A mopping robot's water tank is filled through a 14 mm round hole, which this plug closes; a wet hand must get it out, and air must enter as a small pump empties the tank. With the hole's axis at the floor of its recess as datum, the wall under the recess is 2 mm thick, and the recess is 1.6 mm deep, with a radius of 11.2 mm round the hole that runs out to 5.7 mm round a point 18 mm to one side. The chassis slides past 0.3 mm above the recess, so nothing may stand out; the water is 11 mm deep, the plug is pulled daily, and 300,000 are needed a year.

Silicone stays soft in water and stretches over its own bead, so a single pressed piece is plug, seal and handle. A hollow collar of 14.5 mm is squeezed 0.25 mm all round in the hole. Below the 2 mm wall it widens to a bead of 15.4 mm, which clicks in behind the edge.

The cap is 1.5 mm thick and stays 0.1 mm below the tank's top, clear of the chassis. It runs out into a tab that ends 18 mm from the axis. The recess goes on for nearly 6 mm beyond it, which gives a fingernail room to lift the tab. The tab lies flat on the recess's floor, so a soft fingertip alone does not get under it.

A vent of 1.4 mm in the middle lets air in. Surface tension in a hole of that size holds about 21 mm of water, more than the tank's depth, so it should not run when the tank is turned over flat. Stood on edge, the tank will drip.

The model, in FreeCAD:

```python
"""Filler plug. With a tab to pull it by, and the tank's vent.

z counts from the ground under the robot; the recess's floor, the brief's datum, is at z = 21.1 (seat)."""

import math
import FreeCAD as App
import Part
from FreeCAD import Vector


def polar(r, degrees, centre=(0, 0)):
    return Vector(centre[0] + r * math.cos(math.radians(degrees)), centre[1] + r * math.sin(math.radians(degrees)), 0)


TANK_TOP = 22.7


def hull(*circles):
    """The outline round circles (x, y, r), given anticlockwise."""
    pairs = list(zip(circles, circles[1:] + circles[:1]))
    ways = [math.degrees(math.atan2(b[1] - a[1], b[0] - a[0]) - math.acos((a[2] - b[2]) / math.dist(a[:2], b[:2]))) for a, b in pairs]
    edges = []
    for (a, b), way, then in zip(pairs, ways, ways[1:] + ways[:1]):
        sweep = (then - way) % 360
        start, middle, end = [polar(b[2], way + turn, b) for turn in (0, sweep / 2, sweep)]
        edges.append(Part.LineSegment(polar(a[2], way, a), start).toShape())
        edges.append(Part.Arc(start, middle, end).toShape())
    return Part.Face(Part.Wire(edges))


def ring(profile):
    """A profile of (r, z), revolved about z."""
    points = [Vector(r, 0, z) for r, z in profile]
    face = Part.Face(Part.makePolygon(points + points[:1]))
    return face.revolve(Vector(0, 0, 0), Vector(0, 0, 1), 360)


seat = TANK_TOP - 1.6
plug = hull((0, 0, 11), (13, 0, 5)).translated(Vector(0, 0, seat)).extrude(Vector(0, 0, TANK_TOP - 0.1 - seat))
plug = plug.fuse(ring([(5.6, seat), (5.7, seat - 4), (6.8, seat - 4), (7.7, seat - 2.6), (7.25, seat - 2), (7.25, seat)]))
plug = plug.cut(Part.makeCylinder(1.4 / 2, TANK_TOP - seat, Vector(0, 0, seat)))

result = plug.removeSplitter()
Part.show(result)
```
